A wave spring presses the brake discs of a robot joint together with 160 N when it is held at 3 mm height. With zero at the top of the disc stack, the spring fills the ring between Ø31.2 and Ø37.4, but the retaining ring that must take its force sits lower, on the Ø25 shaft inside the spring, with its underside at 1.3 mm and its outside at Ø27.4. We need the part that links the two; it must stay off the discs and below 4.3 mm, where the next part on the shaft widens from a Ø28 sleeve that starts at 2.7 mm, and 12,000 a year are wanted.

The spring pushes up at 3 mm and the retaining ring holds down at 1.3 mm, so the link has the shape of a hat turned upside down. Its brim lies on the spring, and its floor hangs under the retaining ring. The force returns to the shaft and loads nothing else.

All walls are 0.8 mm. The 160 N bends the brim at its root by 160 ÷ (2π × 15) × 2.2 = 3.7 Nmm per mm, about 35 MPa, which is little for steel.

The floor starts 0.5 mm above the discs. The well is Ø29 and leaves room round the Ø27.4 retaining ring and the Ø28 sleeve. The brim reaches Ø38 and covers the whole spring, and its top is at 3.8 mm, 0.5 mm under the limit.

It is turned from 11SMnPb30 from both sides and zinc plated. The bore has 0.1 mm of play on the shaft.

The part in CadQuery (millimetres):

```python
"""Large spring cup. The top of the disc stack, the brief's zero, lies at z = 27.52 here."""

import cadquery as cq

bearing, rear = (25, 37, 7), 13.5
star_t, shim_r = 1.9, 19
LOCK_RING = 2
SHIM = 0.76
FRICTION = 0.8
BRAKE_SPRING = 3
SHIM_PLAY = 0.1
SPRING_CUP_T, SPRING_CUP_GAP, SPRING_CUP_WELL = 0.8, 0.5, 2

rear_top = rear + bearing[2]
star = rear_top + LOCK_RING + SHIM + FRICTION
spring = star + star_t + FRICTION + SHIM
retainer = spring + SPRING_CUP_GAP + SPRING_CUP_T


def spring_cup_profile():
    """It hangs under a retaining ring and sets the brake spring's height, so that the spring's force stays in the shaft."""
    bore, well_r = (bearing[0] + SHIM_PLAY) / 2, bearing[0] / 2 + SPRING_CUP_WELL
    floor, seat = spring + SPRING_CUP_GAP, spring + BRAKE_SPRING
    return [
        (well_r + SPRING_CUP_T, floor),
        (well_r + SPRING_CUP_T, seat),
        (shim_r, seat),
        (shim_r, seat + SPRING_CUP_T),
        (well_r, seat + SPRING_CUP_T),
        (well_r, retainer),
        (bore, retainer),
        (bore, floor),
    ]


points = spring_cup_profile()

result = cq.Workplane("XZ").polyline(points).close().revolve(360, (0, 0), (0, 1))
```
